Flasks, dishes and well plates stand on this fixed table of an inverted microscope while objectives look up from below. Sizes in mm from the optical axis at the table's top: x rearward, z up.

- A plate of 127.76 x 85.48, long side across, moves up to 49.5 sideways. Its centre must stay well supported.
- A round insert, 112 across and 2 thick, lies flush around the axis and lifts out by hand. Below it, 90 must stay clear for the objectives.
- The base carries the table at z -16, on a front post 66 wide and a rear tower 116 wide. Screws come up through it: M4 at x -94.75, y ±20; M5 at x 129, y ±42.
- Room: x -125 to 144.
- A hand rests with 25 N on any edge.
- Spilt medium, 70% ethanol, 5 to 40 °C.
- 2,000 a year.

The table must be flat on top, stiff at its edges and unbroken by screws. I die cast it in A380 aluminium, which gives ribs and feet in one shot, then mill the top, the insert's seat and the feet, and paint it.

At 239 x 200 mm, a plate moved 49.5 mm sideways overhangs by 63.9 + 49.5 - 100 = 13 mm.

The top is 4.5 mm thick with a rim 8 mm deep. A hand on a front corner acts 67 mm outside the post: 25 N x 67 mm = 1.7 N m. So the front foot continues as a rib 188 mm long, and there the section is 16 mm deep. Both feet are hollow, to keep the walls even for casting.

The threads are blind and enter from below, so liquid finds no screw holes in the top. The insert's seat is 112.3 mm wide and 2 mm deep. It leaves a ledge of 3 mm round an opening of about 106 mm.

The part in CadQuery (millimetres):

```python
"""Stage."""

from math import radians, tan
import cadquery as cq

WALL = 3
TOWER_HALF = 58
POST_Z = 191
TOWER_X = 112
STAGE_Z, STAGE_T, STAGE_FRONT, STAGE_L, STAGE_W, INSERT_D, INSERT_T = 207, 8, -101, 239, 200, 112, 2
SIDES = (-1, 1)
PITCH = {4: 0.7, 5: 0.8}


def pad(shape, corner, start, end, draft=0):
    """A block over (x0, x1, y0, y1) with rounded corners, drafted from start to end."""
    x0, x1, y0, y1 = shape
    return (
        cq.Workplane("XY", origin=((x0 + x1) / 2, (y0 + y1) / 2, start))
        .placeSketch(cq.Sketch().rect(x1 - x0, y1 - y0).vertices().fillet(corner))
        .extrude(end - start, taper=draft)
    )


def grown(shape, by):
    x0, x1, y0, y1 = shape
    return (x0 - by, x1 + by, y0 - by, y1 + by)


def tapped(x, y, z, m, depth):
    """Cutter for an upward tapped hole with its core drilled three pitches deeper."""
    r = (m - PITCH[m]) / 2
    end = depth + 3 * PITCH[m]
    return (
        cq.Workplane("XZ", origin=(x, y, z))
        .polyline([(0, -1), (m / 2, -1), (m / 2, depth), (r, depth), (r, end), (0, end + 0.6 * r)])
        .close()
        .revolve(360, (0, 0, 0), (0, 1, 0))
    )


STOCK = 0.5  # on cast faces that are milled
STAGE_SCREWS = {m: [(x, s * y) for s in SIDES] for m, x, y in ((4, -94.75, 20), (5, 129, 42))}  # by their thread
STAGE_OUTLINE = (STAGE_FRONT, STAGE_FRONT + STAGE_L, -STAGE_W / 2, STAGE_W / 2)
STAGE_RIBS = [(STAGE_FRONT + 1, -87, -94, 94), (TOWER_X, 136, -TOWER_HALF, TOWER_HALF)]

foot = POST_Z - STAGE_Z

stage = pad(STAGE_OUTLINE, 1.5, STOCK, -STAGE_T, 1.5)
stage = stage.cut(pad(grown(STAGE_OUTLINE, -WALL), 2, -STAGE_T, -4.5, 5))
for rib in STAGE_RIBS:
    stage = stage.union(pad(rib, 2, -4, foot - STOCK, 2))
    stage = stage.cut(pad(grown(rib, -2.8), 2, foot - STOCK, -4.5, 3))
for m, points in STAGE_SCREWS.items():
    for x, y in points:
        stage = stage.union(pad((x - m, x + 6, y - m, y + m), 1, foot - STOCK, -4, -1.5))

opening_r, opening_h = (INSERT_D - 6) / 2, STAGE_T + STOCK
opening = cq.Solid.makeCone(
    opening_r, opening_r + opening_h * tan(radians(4)), opening_h, cq.Vector(0, 0, STOCK), cq.Vector(0, 0, -1)
)
stage = stage.cut(cq.Workplane(obj=opening))

stage = stage.intersect(pad(grown(STAGE_OUTLINE, 1), 2, foot, 0))
stage = stage.cut(cq.Workplane("XY").circle(INSERT_D / 2 + 0.15).extrude(INSERT_T, both=True))
for m, points in STAGE_SCREWS.items():
    for x, y in points:
        stage = stage.cut(tapped(x, y, foot, m, 9))

result = stage
```
